- The hinge pin of a hand lever, in a compression tool made at 30,000 a year.
- Across the tool, from its middle: frame cheeks from 9.5 to 11.4 mm on each side, lever legs from 7.78 to 9.3 mm. All four holes are 4.7 mm.
- A torsion spring, 5.8 mm inside diameter, is coiled round the pin between the legs.
- Load when a connector jams: 3.8 kN from the lever, shared by its two legs. The lever swings 32° each stroke, for 20,000 strokes.
- The pin goes in from one side, after the frame and lever are plated, and must not work out.
- Room round the axis: 5.7 mm radius.
- Damp and grit.

Bending sets the size. Each leg puts 1.9 kN on the pin, 1.9 mm from the middle of its cheek. On 4.5 mm that makes 32 × 1,900 × 1.9 / (π × 4.5³), about 400 MPa, and 120 MPa in shear. Boron steel 23MnB4, hardened through, bears this and wears slowly in the holes.

A hard pin cannot be riveted over, and hammering would mark the plated cheeks. So one end has a cold-formed head, 5.5 mm across and 1 mm high, and the other a groove for a standard E-clip, 3.2 mm in diameter and 0.65 mm wide. Between them 23.2 mm of plain shank leaves 0.4 mm of end play over the 22.8 mm frame. A further 1 mm of full diameter backs the clip. Rounded ends help the pin through four holes and the coil. It is blackened.

CAD program (CadQuery, mm):

```python
"""Pivot. z = 0 is under its head, 11.6 mm from the tool's middle, and the shank runs toward -z."""

import cadquery as cq

WIDTH = 22.8
PLAY = 0.2  # of the shank beyond each side of the frame
PIVOT_D, PIVOT_HEAD, PIVOT_CLIP = 4.5, (5.5, 1), (3.2, 7, 0.6)  # hard all through


def clip_pin_steps(d, head, clip, end):
    return [head, (d, WIDTH + 2 * PLAY), (clip[0], clip[2] + 0.05), (d, end)]


PIVOT_STEPS = clip_pin_steps(PIVOT_D, PIVOT_HEAD, PIVOT_CLIP, 1)

pin = cq.Workplane("XY")
z = PIVOT_STEPS[0][1]
for d, length in PIVOT_STEPS:
    pin = pin.union(cq.Workplane("XY", origin=(0, 0, z)).circle(d / 2).extrude(-length))
    z -= length

result = pin.faces("<Z or >Z").edges().fillet(0.35)
```
